A processor in a vented robot head gives off at most about 1.7 W, and its heat must be spread over the plastic floor beneath the board. Measured from the centre of a soft thermal pad, 14 × 11 mm and 1 mm thick when free, the gap between floor and board is 1.6 mm; two floor posts with flared feet of Ø5.6 stand 12.5 mm to each side and 2.25 mm forward, a Ø13 cable opening is centred 13.25 mm forward, and feet of Ø6.6 stand 13.8 mm to each side and 10.6 mm back. Four curved air slots, 2.5 mm wide and about 50 mm² each, pierce the floor on a radius of 27.2 mm about the cable opening's centre; the rear ends of two are rounded about points 20.2 mm to each side of the pad's centre and 5 mm back. The air leaves through four round-ended slots of 18 × 1.5 mm at the back of the head. Air in the head reaches about 55 °C, and 10,000 pieces are needed a year.

Heat has to travel sideways through a thin plate, so I choose nearly pure aluminium, 1050, for its conductivity. A flat blank with two holes suits stamping, and tumbling takes off the burrs.

Thickness follows from the gap. A plate of 0.8 mm and a pad of 1 mm make 1.8 mm in a 1.6 mm space, so the pad is squeezed by 0.2 mm and touches both sides.

The cable opening and the rear feet limit the depth to 13.5 mm, so the plate grows sideways to 44 mm. Less its holes, its area is about 534 mm², three and a half times the pad's 151 mm². At this length its rear corners cover the ends of two air slots, about 10 mm² of each. Of the four slots' 200 mm² some 181 mm² stay open, still more than the 106 mm² of the outlets at the back of the head, so I accept the overlap. The two 6 mm holes clear the posts' flared feet, which also place the plate while its adhesive is pressed down. Corners are rounded to 2 mm.

CAD program (build123d, mm):

```python
"""Heat spreader."""

from build123d import *

PAD_CORNER = 2
SPREADER_SIZE = (44, 13.5)
SPREADER_T = 0.8
SPREADER_Y = 13.25
SPREADER_HOLE = 6
CHEEK_SCREW_X = 12.5
CHEEK_SCREW_YS = (-9, 11)
SPREADER_HOLES = [(side * CHEEK_SCREW_X, CHEEK_SCREW_YS[1] - SPREADER_Y) for side in (-1, 1)]


def flat_pad(size, thickness):
    with BuildPart() as pad:
        with BuildSketch():
            RectangleRounded(*size, PAD_CORNER)
        extrude(amount=thickness)
    return pad.part


with BuildPart() as spreader:
    add(flat_pad(SPREADER_SIZE, SPREADER_T))
    with Locations(*SPREADER_HOLES):
        Hole(SPREADER_HOLE / 2)

result = spreader.part
```
